A robot arm of 620 kg, carrying 80 kg, needs a footing that spreads its load on a factory floor and moves with it between sites. Measured from the arm's vertical axis, its 460 mm square foot has eight M20 screws at (±195, ±155) and (±155, ±195) mm, reaching 28 mm below the foot, and two 12 mm dowels at (±202, 0), reaching 15 mm below. Behind the foot, toward +y, the arm's connector box stands on the footing too, 270 mm wide and out to 300 mm from the axis; its connectors overhang to 332 mm. The arm tips with up to 13 kN m in any direction and twists with 4.9 kN m; the footing is held by M20 and M12 floor anchors, must stay within 900 x 900 mm, and should let one corner be jacked on an uneven floor. Floors are wet at times, and 1,500 are needed a year.

The footing has to turn a tipping moment into modest anchor pulls, and give the foot's screws enough thread. A plain plate of S235, flame cut and drilled, does both without welding.

It is 800 mm square, with the large anchor holes 352 mm out toward the sides. The weakest side has one of them and two small ones, which share 13 kN m / 0.704 m = 18.5 kN, about 6 kN each. Between foot screws and anchors the plate bends by 18.5 kN x 157 mm, about 22 MPa at 32 mm thickness.

That thickness also takes the screws' 28 mm and leaves 4 mm below them. The dowel holes are blind, 18 mm deep. Five 24 mm and four 14 mm holes take the anchors; the sixth large place is tapped M20 for the jack screw. Edges are broken 0.5 mm for the hands that shift it, and paint keeps off rust. It weighs 160 kg.

CAD program (CadQuery, mm):

```python
"""Floor plate. Its underside is at z = 0 and the arm's axis is z."""

import cadquery as cq

PLATE_SIDE, PLATE_T, PLATE_CORNER = 800, 32, 3


def corners(x, y):
    return [(x, y), (-x, y), (-x, -y), (x, -y)]


EDGE_BREAK = 0.5  # of cut edges that a hand meets
FOOT_PIN = (12, 30)
REAM_ROOM = 2  # the drilled hole below what the reamer takes
BOLT_SIZE = 20
FOOT_BOLTS = corners(195, 155) + corners(155, 195)
FOOT_PINS = [(-202, 0), (202, 0)]
PLATE_HOLES = [(-352, -352, 24), (0, -352, 24), (352, 352, 24), (0, 352, 24), (-352, 352, 24), *((x, y, 14) for x, y in corners(352, 290))]
JACK_SCREW = [(352, -352)]


def ream_depth(length):
    return length / 2 + 1


def make_floor_plate():
    plate = (
        cq.Workplane("XY")
        .box(PLATE_SIDE, PLATE_SIDE, PLATE_T, centered=(True, True, False))
        .edges("|Z")
        .fillet(PLATE_CORNER)
        .faces(">Z")
        .workplane(origin=(0, 0, 0))
    )
    for x, y, d in PLATE_HOLES:
        plate = plate.pushPoints([(x, y)]).hole(d)
    plate = plate.faces("<Z or >Z").edges().chamfer(EDGE_BREAK)

    pin_d, pin_length = FOOT_PIN
    return (
        plate.faces(">Z")
        .workplane(origin=(0, 0, 0))
        .pushPoints(FOOT_BOLTS + JACK_SCREW)
        .hole(BOLT_SIZE)
        .pushPoints(FOOT_PINS)
        .hole(pin_d, ream_depth(pin_length) + REAM_ROOM)
    )


result = make_floor_plate()
```
